In a toy's gearbox a pinion drives a feeding mechanism and must slip when that jams. This disc turns with the shaft and drives the pinion through face teeth. The pinion will carry the same teeth, so their form is open.

Measured from a 2.1 mm shoulder on the shaft:
- the disc is pressed against the shoulder, on a knurled 1.5 mm seat;
- the two faces mesh about a plane 2.4 away;
- a fixed wall stands 0.25 behind the shoulder and takes the shaft's end thrust, about 1 N, from the disc's back.

Further needs:
- A spring presses the acetal pinion on with 2.8 N. The pinion may lift 0.8 at most.
- At a friction of 0.2 the faces alone must slip at 2.8 to 4 mN m. Friction of the sliding pinion comes on top.
- A wall passes 4.6 from the axis.
- 60,000 a year.

The slip torque is spring force x mean radius x tan(flank angle + friction angle). With 2.8 N, a small ring and flat teeth are enough. Five V-shaped teeth stand on a ring from 2.8 to 5.6 mm across. Their flanks are laid out 0.45 mm high, but the crests are cut flat 0.05 lower, which leaves teeth of 0.4. At the mean radius of 2.1 their flanks rise at 19°, so the faces slip at 2.8 x 2.1 x tan(19° + 11°) = 3.4 mN m. Each face's crests reach 0.175 past the meshing plane, so the pinion lifts 0.35, within its limit.

The disc is moulded in nylon, because the pinion is acetal and unlike plastics wear each other less. It parts at its flat back, with the teeth in the other half.

The body is 8 mm across, which leaves 0.6 to the wall beside it and gives the back a broad face for the thrust. The bore is 1.48, a press of 0.02 that stretches the hub by about 1.4%; the knurl keys it. A lead-in at the bore's mouth starts the press straight.

The part in CadQuery (millimetres):

```python
"""Clutch disc."""

from math import cos, pi, sin
import cadquery as cq

SPINDLE_D = 1.5
SPINDLE_PRESS = 0.02
BORE_LEAD = 0.15
CLUTCH_DISC_X = (54.4, 56.8)
CLUTCH_D, CLUTCH_RING, CLUTCH_TEETH, CLUTCH_TOOTH = 8, (2.8, 5.6), 5, 0.45  # flat teeth on a small ring lift the pinion against the friction of its mesh


def polar(r, angle):
    return r * cos(angle), r * sin(angle)


def bore(d, z0, z1):
    """A bore with a lead-in at each open end, to be cut from a hub."""
    r = d / 2
    points = [(0, z0), (r + BORE_LEAD, z0), (r, z0 + BORE_LEAD), (r, z1 - BORE_LEAD), (r + BORE_LEAD, z1), (0, z1)]
    return cq.Workplane("XZ").polyline(points).close().revolve(360, (0, 0, 0), (0, 1, 0))


def clutch_face(length):
    """A disc with a ring of V-shaped face teeth, whose flanks meet at their middle height at z = length."""
    low, high, step = length - CLUTCH_TOOTH / 2, length + CLUTCH_TOOTH / 2, pi / CLUTCH_TEETH
    triangles = [
        cq.Wire.makePolygon(
            [cq.Vector(r, 0, low), cq.Vector(*polar(r, step), high), cq.Vector(*polar(r, -step), high)],
            close=True,
        )
        for r in (1, CLUTCH_D / 2)
    ]
    notch = cq.Workplane(obj=cq.Solid.makeLoft(triangles, True))
    part = (
        cq.Workplane("XY")
        .circle(CLUTCH_D / 2)
        .extrude(low - 0.1)
        .faces(">Z")
        .workplane(origin=(0, 0, 0))
        .circle(CLUTCH_RING[1] / 2)
        .circle(CLUTCH_RING[0] / 2)
        .extrude(CLUTCH_TOOTH + 0.05)
    )
    for i in range(CLUTCH_TEETH):
        part = part.cut(notch.rotate((0, 0, 0), (0, 0, 1), i * 360 / CLUTCH_TEETH))
    return part


def make_clutch_disc():
    length = CLUTCH_DISC_X[1] - CLUTCH_DISC_X[0]
    return clutch_face(length).cut(bore(SPINDLE_D - SPINDLE_PRESS, 0, length - CLUTCH_TOOTH / 2 - 0.1))


result = make_clutch_disc()
```
